- Fixes a flat bar, which carries a laser head, upright on a robot's tool flange.
- Flange, ISO 9409-1-50: 31.5 mm recess, 6 mm deep; seven M6 threads and one 6 mm dowel on a 50 mm circle, 45° apart. Its face is the datum.
- Bar end: 32 × 22.225 mm, centred on the flange's axis, its wide side in line with the dowel. It begins 12 mm from the datum and has two M6 threads, 16 mm apart along the wide side.
- Load: 16 kg with its centre 150 mm out and 120 mm off the axis. The last axis can twist it with 56 N m.
- After removal the head must return to the same place, and a knock must not turn the bar.
- Weld spatter, 5 to 55 °C.
- Quantity: 200 a year.

A knock would turn a bar that is held only by two screws 16 mm apart. So the bar's end stands 2 mm deep in a milled slot, 22.3 mm wide. If the slot alone takes 56 N m, the walls press with 56 / 0.0213 = 2.6 kN on about 16 × 2 mm, or 82 MPa on average and about twice that at the corners. 6061-T6 bears that pressure, but the wall does not: beside the bar's corners the flange screws' counterbores leave it 1.3 mm thick, and it would bend at 6 × 164 × 2 × 1 / 1.3², or about 1,200 MPa, where the metal yields at 276. The slot is also 0.08 mm wider than the bar, which can turn by 0.14° before it meets the walls. With screws and slot alone, a hard knock would still turn the bar a little. So before it is screwed down, its end and the slot under it are sanded to bare metal, since glue holds poorly on sealed anodising, then degreased and glued together with structural epoxy, which fills the play. The glue on the slot's floor takes 56 N m alone, with about 13 MPa of shear at the corners, and such glue holds some 20 MPa on aluminium. The bar then stays on the disc for good, and the two come off the flange together.

The disc is 66 mm across and 14 mm thick. A 31.46 mm spigot centres it in the flange, and a reamed hole for the dowel gives the angle, so the head comes back to its place. Four M6 screws, not seven, hold it; they sit at 45° to the slot and just clear it. The bar's two screws go in from behind, sunk into the spigot, so the bar is fitted first.

Nearly all of it is round, so it is turned from bar and drilled from both sides. Black anodising protects it.

The part in build123d (millimetres):

```python
"""Tool adapter."""

import math
from types import SimpleNamespace as Sizes
from build123d import *

EDGE = 0.5
PLAY = 0.04
SLIP = 0.02
CLEAR = {3: 3.4, 4: 4.5, 5: 5.5, 6: 6.6, 8: 9, 10: 11}
SINK = {3: 6, 4: 7.5, 5: 9.5, 6: 11, 8: 14.5, 10: 17.5}
X, Y, Z, ORIGIN = Vector(1, 0, 0), Vector(0, 1, 0), Vector(0, 0, 1), Vector(0, 0, 0)
DOWN = (Align.CENTER, Align.CENTER, Align.MAX)


def sin(angle):
    return math.sin(math.radians(angle))


def cos(angle):
    return math.cos(math.radians(angle))


def polar(radius, angle, axis=Z):
    """A point round an axis: from x toward y about Z, from x toward z about Y, from y toward z about X."""
    u, v = (Y, Z) if abs(axis.X) > 0.5 else (X, Z) if abs(axis.Y) > 0.5 else (X, Y)
    return u * radius * cos(angle) + v * radius * sin(angle)


def circle_of(centre, axis, diameter, count, start=0):
    return [Vector(centre) + polar(diameter / 2, start + k * 360 / count, axis) for k in range(count)]


def shifted(points, way):
    return [Vector(p) + way for p in points]


def plane(point, out, along=None):
    return Plane(origin=point, z_dir=out, x_dir=along or (X if abs(out.X) < 1e-6 else Z.cross(out)))


def seat(point, out, along=None):
    """The place of a piece whose z points along out."""
    return plane(point, out, along).location


def feature(kind, out, points, d, depth=0, above=0, **more):
    return Sizes(kind=kind, out=out, points=[Vector(p) for p in (points if isinstance(points, list) else [points])], d=d, depth=depth, above=above, **more)


def drilled(out, points, d, depth):
    return feature("drill", out, points, d, depth)


def reamed(out, points, d, depth, through=False):
    return feature("ream", out, points, d, depth, pilot=depth + (0 if through else 2), through=through)


def faced(out, points, d, above, core=0):
    """A round floor at the points, cleared to the height above."""
    return feature("face", out, points, d, 0, above, core=core)


def pocket(out, points, along, length, width, radius, above):
    """An oblong floor at the points, cleared to the height above."""
    return feature("pocket", out, points, 2 * radius, 0, above, along=along, length=length, width=width)


def machine(*features):
    """Cuts the features into the part that is being built."""
    for f in features:
        with BuildPart(mode=Mode.PRIVATE) as cutter:
            if f.kind in ("pocket", "spigot", "face"):
                with BuildSketch():
                    if f.kind == "spigot":
                        Circle(f.d / 2 + f.width)
                        Circle(f.d / 2, mode=Mode.SUBTRACT)
                    elif f.kind == "face":
                        Circle(f.d / 2)
                    elif f.d < f.width:
                        RectangleRounded(f.length, f.width, f.d / 2)
                    else:
                        SlotOverall(f.length, f.width)
                extrude(amount=f.above)
            elif f.kind == "notch":
                with Locations(*{(side * f.length / 2, 0, 0) for side in (-1, 1)}):
                    Cone(0, f.d, 2 * f.depth)
                if f.length:
                    extrude(outline([(0, -f.depth), (f.d, f.depth), (-f.d, f.depth)], Plane.YZ), f.length / 2, both=True)
            else:
                Cylinder(f.d / 2, f.depth, align=DOWN)
            if f.kind in ("tap", "ream") and not f.through:
                Cylinder((f.d - (f.pitch if f.kind == "tap" else 0.2)) / 2, f.pilot, align=DOWN)
            if f.kind == "bore" and f.lead:
                Cone(f.d / 2, f.d / 2 + f.lead, f.lead, align=DOWN)
        with Locations(*[seat(p, f.out, getattr(f, "along", None)) for p in f.points]):
            add(cutter.part, mode=Mode.SUBTRACT)


def outline(points, on=Plane.XY):
    """A polygon through (u, v), or (u, v, radius) where the corner is rounded."""
    with BuildSketch(on, mode=Mode.PRIVATE) as sketch:
        ordered = points if sum(a[0] * b[1] - b[0] * a[1] for a, b in zip(points, points[1:] + points[:1])) > 0 else points[::-1]
        Polygon(*[p[:2] for p in ordered], align=None)
        for u, v, radius in (p for p in points if len(p) > 2):
            fillet(sketch.vertices().sort_by_distance((u, v, 0))[0], radius)
    return sketch.sketch


def spin(points, centre=ORIGIN, axis=Z, mode=Mode.ADD):
    """Revolves the half section (radius, height) about the axis through centre."""
    radial = plane(centre, axis).x_dir
    revolve(outline(points, Plane(origin=centre, x_dir=radial, z_dir=radial.cross(axis))), Axis(centre, axis), mode=mode)


def stepped(*steps, end, inside=False, edge=EDGE):
    """A turned line (radius, z) from steps (diameter, z where it begins), with its proud corners chamfered."""
    way, line = (-1 if inside else 1), []
    for k, (d, start) in enumerate(steps):
        stop = steps[k + 1][1] if k + 1 < len(steps) else end
        drops = [way * (d - steps[j][0]) / 2 if 0 <= j < len(steps) else edge for j in (k - 1, k + 1)]
        a, b = [max(0, min(edge, drop)) if d and stop - start > 2 * edge else 0 for drop in drops]
        line += [(d / 2 - way * a, start), (d / 2, start + a), (d / 2, stop - b), (d / 2 - way * b, stop)]
    return [p for k, p in enumerate(line) if not k or math.dist(p, line[k - 1]) > 1e-6]


def turned(outside, inside=None):
    """The two lines of a turned piece, both with z rising."""
    return Sizes(outside=outside, inside=inside or [(0, outside[0][1]), (0, outside[-1][1])])


def turn(shape):
    spin(shape.outside + shape.inside[::-1])


def cuts(*setups):
    return [f for setup in setups for features in setup.values() for f in features]


def turned_piece(shape, *features, keyway=None, flats=None, socket=None):
    """A turned piece with its holes; keyway is (width, reach from the axis), flats and socket are hexagons (across flats, from, to)."""
    with BuildPart() as piece:
        turn(shape)
        if keyway:
            Box(keyway[1], keyway[0], 1000, align=(Align.MIN, Align.CENTER, Align.CENTER), mode=Mode.SUBTRACT)
        for hexagon in filter(None, (flats, socket)):
            with BuildSketch(Plane.XY.offset(hexagon[1])):
                if hexagon is flats:
                    Circle(0.7 * hexagon[0])
                RegularPolygon(hexagon[0] / 2, 6, major_radius=False, mode=Mode.SUBTRACT if hexagon is flats else Mode.ADD)
            extrude(amount=hexagon[2] - hexagon[1], mode=Mode.SUBTRACT)
        machine(*features)
    return piece.part


TOOL_CIRCLE = 50
TOOL_RECESS = 31.5
TOOL_HOLES = circle_of(ORIGIN, Z, TOOL_CIRCLE, 8, 90)  # the first takes the dowel
ADAPTER_T = 14
BAR_T = 22.225
BAR_SCREWS = 8
BAR_KEY = 2  # the bar's end stands this deep in its slot, and is glued there with structural epoxy, against knocks
ADAPTER = turned(stepped((TOOL_RECESS - PLAY, -5), (66, 0), end=ADAPTER_T))
ADAPTER_SCREWS = shifted([p for k, p in enumerate(TOOL_HOLES) if k % 2], Z * 7.5)
ADAPTER_FRONT = {"flange screws": [faced(Z, ADAPTER_SCREWS, SINK[6], ADAPTER_T - 7.5), drilled(Z, ADAPTER_SCREWS, CLEAR[6], 7.5)], "bracket slot": [pocket(Z, Z * (ADAPTER_T - BAR_KEY), Y, 84, BAR_T + 2 * PLAY, 7, BAR_KEY)]}
BAR_SEATS = [Vector(0, side * BAR_SCREWS, 4) for side in (-1, 1)]
ADAPTER_REAR = {"bracket screws": [faced(-Z, BAR_SEATS, SINK[6], 9), drilled(-Z, BAR_SEATS, CLEAR[6], ADAPTER_T - 4)], "dowel hole": [reamed(-Z, TOOL_HOLES[0], 6 + SLIP, 7)]}

result = turned_piece(ADAPTER, *cuts(ADAPTER_FRONT, ADAPTER_REAR))
```
